Rain must not reach the 66.6 V bus bars under the plastic cover on a drone's deck plate. The seal lies on the flat plate; x = 0, y = 0 is its middle. The cover's rim is 144 mm wide and runs from y = -195 to 162, with 24 mm wide lugs out to x = ±88 at y = -125, -28, 42 and 134. In each lug, at x = ±76, an 8 mm boss lands on the plate and holds the rim 2 mm above it. Round terminals of 18 mm pass down through wider slots in the plate at x = ±19 and ±41, in rows at y = -137, -110, -80, -18, 18, 80 and 110. Hexagonal insulators, 20 mm over their corners, stand at (±30, ±49), and 9.5 mm bolt heads at (±50, -171). Yearly need: 300.

Two leaks have to be closed, under the rim and round 28 terminals. One sheet of closed-cell foam does both. A steel-rule die cuts it with all its holes in one stroke, and adhesive on its back holds it while the terminals go in.

The sheet is 3 mm thick. The cover's bosses stop at 2 mm, so the rim squeezes it by a third however hard the screws are driven.

The terminals' holes are 17.5 mm, 0.5 mm under size, so the foam grips each terminal and covers the slot round it. With terminals 22 mm apart, 4.5 mm of foam remains between holes.

The other holes are clear: 9 mm for the bosses, 21 mm for the insulators and 11 mm for the bolt heads, which must all stand on metal. The outline follows the rim and its lugs, 0.8 mm inside, so that no foam shows.

The model, in build123d:

```python
"""Deck gasket."""

import math
from collections import defaultdict, namedtuple
from build123d import *

def tan(degrees):
    return math.tan(math.radians(degrees))


BOTH = (-1, 1)
PITCH = {3: 0.5, 4: 0.7, 5: 0.8, 6: 1, 8: 1.25, 10: 1.5, 12: 1.75}  # ISO metric coarse
BRIDGE_Y = 171
DECK_W = 144
DECK_L = 390
DECK_BOLT_X = 50
DECK_COVER_END = 162
DECK_LUG_X, DECK_LUG_W, DECK_LUG_OUT, DECK_LUGS = 76, 24, 88, [(-125, 16), (-28, 31), (42, 31), (134, 16)]  # y, height
BUS_X = 30
INSULATOR_Y = 49
BUS_TAPS = {"converters": -137, "front left": -110, "front right": -80, "left battery": -18, "right battery": 18, "rear right": 80, "rear left": 110}
TAP_PITCH = 22
TERMINAL_D = 18
GASKET_T = 3
LOW = (Align.CENTER, Align.CENTER, Align.MIN)


def rect(u0, u1, v0, v1, r=0):
    return [(u0, v0, r), (u1, v0, r), (u1, v1, r), (u0, v1, r)]


def centred(width, height, r=0, at=(0, 0)):
    return rect(at[0] - width / 2, at[0] + width / 2, at[1] - height / 2, at[1] + height / 2, r)


def disc(d, at=(0, 0)):
    return centred(d, d, d / 2, at)


def mirrored(half, about="u"):
    """The half outline and its image about the u or v axis."""
    su, sv = (1, -1) if about == "u" else (-1, 1)
    return half + [(su * c[0], sv * c[1], *c[2:]) for c in reversed(half)]


def pattern(u, v):
    return [(a * u, b * v) for a in BOTH for b in BOTH]


def rounded_path(corners):
    """For each corner: where its rounding starts, its middle (None if sharp), and where it ends."""
    path = []
    for before, corner, after in zip(corners[-1:] + corners[:-1], corners, corners[1:] + corners[:1]):
        here, r = Vector(corner[:2]), corner[2] if len(corner) > 2 else 0
        a, b = (Vector(before[:2]) - here).normalized(), (Vector(after[:2]) - here).normalized()
        half = math.acos(max(-1, min(1, a.dot(b)))) / 2
        reach = r / math.tan(half)
        path.append((here + a * reach, here + (a + b).normalized() * (r / math.sin(half) - r) if r else None, here + b * reach))
    return path


def outline(corners):
    path, edges = rounded_path(corners), []
    for (start, middle, end), following in zip(path, path[1:] + path[:1]):
        if middle is not None:
            edges.append(Edge.make_three_point_arc(start, middle, end))
        if (following[0] - end).length > 1e-5:
            edges.append(Edge.make_line(end, following[0]))
    face = Face(Wire(edges))
    return face if face.normal_at().Z > 0 else -face


def across(axis, at):
    return {"X": Plane.YZ.offset(at), "Y": Plane.XZ.offset(-at), "Z": Plane.XY.offset(at)}[axis]


def pad(axis, corners, start, end, draft=0, mode=Mode.ADD, edge=0):
    """Extrudes an outline along an axis; with draft it narrows toward the end, whose edge may be rounded."""
    way = {"X": Vector(1, 0, 0), "Y": Vector(0, 1, 0), "Z": Vector(0, 0, 1)}[axis] * math.copysign(1, end - start)
    face = across(axis, start) * outline(corners)
    if not draft:
        return extrude(face, abs(end - start), dir=way, mode=mode)
    narrower = across(axis, end) * outline(inset(corners, abs(end - start) * tan(draft)))
    solid = Solid.make_loft([face.outer_wire(), narrower.outer_wire()], ruled=True)
    return add(solid.fillet(edge, solid.faces().sort_by(Axis((0, 0, 0), way))[-1].edges()) if edge else solid, mode=mode)


def cut(axis, corners, start, end, draft=0):
    pad(axis, corners, start, end, draft, Mode.SUBTRACT)


def inset(corners, by):
    """The outline moved inward."""
    points = [Vector(c[:2]) for c in corners]
    hand = math.copysign(1, sum(a.cross(b).Z for a, b in zip(points, points[1:] + points[:1])))
    moved = []
    for before, here, after, corner in zip(points[-1:] + points[:-1], points, points[1:] + points[:1], corners):
        a, b = (here - before).normalized(), (after - here).normalized()
        to = here + Vector(0, 0, hand).cross(a + b) * (by / (1 + a.dot(b)))
        r = corner[2] if len(corner) > 2 else 0
        moved.append((to.X, to.Y, r and max(r - by * hand * math.copysign(1, a.cross(b).Z), 0.5)))
    return moved


def drill(bores):
    sizes = defaultdict(list)
    for bore in bores:
        sizes[bore.d, bore.depth].append(Plane(bore.at, z_dir=bore.along))
        if bore.kind == "blind tap":
            sizes[bore.d - PITCH[bore.d], bore.depth + 2 * PITCH[bore.d]].append(Plane(bore.at, z_dir=bore.along))
    for (d, depth), planes in sizes.items():
        with Locations(*planes):
            Cylinder(d / 2, depth, align=LOW, mode=Mode.SUBTRACT)


Plate = namedtuple("Plate", "thickness edge openings bores", defaults=[(), ()])  # flat sheet on z = 0


def tap(row, pole, side):
    """Where a terminal stands: pole is 1 for the plus bar, at x = 30, and -1 for the minus bar, at x = -30; side picks the bar's tap toward +x (1) or -x (-1)."""
    return pole * BUS_X + side * TAP_PITCH / 2, BUS_TAPS[row]


def lugged(end):
    """The deck's outline with its lugs, up to where it ends at the rear."""
    side, half = DECK_W / 2, DECK_LUG_W / 2
    lugs = [c for y, _ in DECK_LUGS for c in ((side, y - half, 2), (DECK_LUG_OUT, y - half, 8), (DECK_LUG_OUT, y + half, 8), (side, y + half, 2))]
    return mirrored([(side, -DECK_L / 2, 10), *lugs, (side, end, 10)], "v")


DECK_SCREWS = [(s * DECK_LUG_X, y) for s in BOTH for y, _ in DECK_LUGS]
DECK_GASKET = Plate(GASKET_T, inset(lugged(DECK_COVER_END), 0.8), [  # it lies under the cover's rim and grips each terminal
    *[disc(TERMINAL_D - 0.5, tap(row, pole, side)) for row in BUS_TAPS for pole in BOTH for side in BOTH], *[disc(21, at) for at in pattern(BUS_X, INSULATOR_Y)],
    *[disc(11, (s * DECK_BOLT_X, -BRIDGE_Y)) for s in BOTH], *[disc(9, at) for at in DECK_SCREWS]])
plate = DECK_GASKET

with BuildPart() as part:
    pad("Z", plate.edge, 0, plate.thickness)
    for opening in plate.openings:
        cut("Z", opening, 0, plate.thickness)
    drill(plate.bores)

result = part.part
```
